Design one blade of a two-blade, 864 mm drone propeller that turns clockwise seen from above and folds for transport. The blade swings on an upright 8 mm shoulder screw 42 mm from the rotor's axis; a steel bush 12 mm across and 11 mm high is fast in the blade and turns with it, in an 11 mm space between thrust washers; a fixed hub spacer of 22 mm radius surrounds the rotor's axis. At 4,350 rpm it lifts 108 N, and a blade of about 90 g pulls outward with 3.5 kN. It meets pesticide, sun and grit, and 1,200 are made a year.

The outward pull is over thirty times the lift, so the root decides the design. Glass-filled nylon, PA6-GF30, is injection moulded round the bush, which gives every blade the same twist and nearly the same mass.

- **Eye:** 36 mm across, which clears the hub spacer by 2 mm. A collar at the bush and an outer rib fill the whole 11 mm height, with a 4.4 mm web between them that avoids a thick lump. About 210 mm² beside the bush carries 3.5 kN at 17 MPa.
- **Neck:** the outer rib runs on along both sides, draws in from the edges and fades out 64 mm from the pivot, so the pull enters the thin blade gradually.
- **Aerofoil:** the tip is 390 mm from the pivot. The chord is 69 mm at its widest and 28 mm at the tip, and the pitch falls from 17° to 6° as the speed rises outward.
- **Rise:** the blade's middle climbs 7.5 mm toward the tip, roughly along the combined pull and lift, which keeps bending in the neck low.

The part in FreeCAD (millimetres):

```python
"""Blade CW. The origin is on the pivot, halfway up the eye; +x points to the tip and +z up, and the rotor's axis stands at x = -42."""

import FreeCAD as App
import Part
from FreeCAD import Vector

PIVOT_D = 8
HUB_SPACER_H = 12
WASHER_T = 0.5
BLADE_EYE_D = 36
BLADE_ROOT_T = HUB_SPACER_H - 2 * WASHER_T
BLADE_ROWS = [(5, (-15, 0), (15, 0), 4.8), (18, (-15, 0.5), (16, 0.5), 4.8), (44, (-17, 3.6), (26, -2.9), 4.8), (98, (-21, 10), (45, -10), 4.8),
              (240, (-16, 10), (32, 1), 4), (390, (-11, 9), (17, 6), 2.6)]
BLADE_EDGE, BLADE_BUSH = 1, (12, PIVOT_D + 0.05, BLADE_ROOT_T)  # the eye is moulded round a steel bush
BLADE_RIB, BLADE_WEB, BLADE_RIB_ROWS = 4.3, 4.4, [(18, (-14.5, 0.5), (15, 0.5), 9.5), (64, (-6, 4), (14, 0.5), 2.6)]  # as the rows, for the ribs' middles


def mirrored(half):
    """A whole outline from the corners of its +x half."""
    return [*half, *((-x, y) for x, y in reversed(half) if x)]


def turned(profile):
    """The solid that a profile of (radius, z) corners sweeps about z."""
    points = [Vector(-r, 0, z) for r, z in profile]  # the seam lies on the -x side, inside the rib
    face = Part.Face(Part.makePolygon(points + points[:1]))
    return face.revolve(Vector(0, 0, 0), Vector(0, 0, 1), 360)


def blade_section(row, hand):
    """The aerofoil at one row, with narrow flats at both edges."""
    x, (y0, z0), (y1, z1), thick = row
    at = lambda chord, up: Vector(x, hand * (y0 + (y1 - y0) * chord), z0 + (z1 - z0) * chord + up)
    edge, camber = BLADE_EDGE / 2, 0.5 if x < 30 else 0.62 if x < 60 else 0.8
    skin = lambda share, k: [at(0, k * edge), *(at(c, k * (edge + (thick * share - edge) * f)) for c, f in ((0.1, 0.68), (0.33, 1), (0.68, 0.68))), at(1, k * edge)]
    upper, lower = skin(camber, 1), skin(1 - camber, -1)

    def spline(points):
        curve = Part.BSplineCurve()
        curve.interpolate(Points=points, Parameters=[0, 0.14, 0.36, 0.68, 1])
        return curve.toShape()

    return Part.Wire([spline(upper), Part.makeLine(upper[-1], lower[-1]), spline(lower), Part.makeLine(lower[0], upper[0])])


def rib_section(x, y, z, high):
    a, b = BLADE_RIB / 2, high / 2
    half = [(a - 0.3, -b), (a, -BLADE_EDGE), (a, BLADE_EDGE), (a - 0.3, b)]
    points = [Vector(x, y + dy, z + dz) for dy, dz in mirrored(half)]
    return Part.makePolygon(points + points[:1])


hand = 1

rib, bore, half, web = (BLADE_EYE_D - BLADE_RIB) / 2, BLADE_BUSH[0] / 2, BLADE_ROOT_T / 2, BLADE_WEB / 2
upper = [(rib - 1, web), (bore + BLADE_RIB, web), (bore + BLADE_RIB - 0.3, half), (0, half)]
piece = Part.makeLoft([blade_section(row, hand) for row in BLADE_ROWS], True, True)
piece = piece.fuse(turned([*((x, -z) for x, z in upper[::-1]), *upper]))
piece = piece.fuse(Part.Face(rib_section(0, rib, 0, BLADE_ROOT_T)).revolve(Vector(0, 0, 0), Vector(0, 0, 1), 180))
for n, side in enumerate((-hand, hand)):
    rows = [(x, hand * edges[n][0], edges[n][1], high) for x, *edges, high in BLADE_RIB_ROWS]
    piece = piece.fuse(Part.makeLoft([rib_section(*row) for row in ((0, side * rib, 0, BLADE_ROOT_T), *rows)], True, True))
piece = piece.cut(Part.makeCylinder(bore, 2 * BLADE_ROOT_T, Vector(0, 0, -BLADE_ROOT_T)))

result = piece.removeSplitter()
Part.show(result)
```
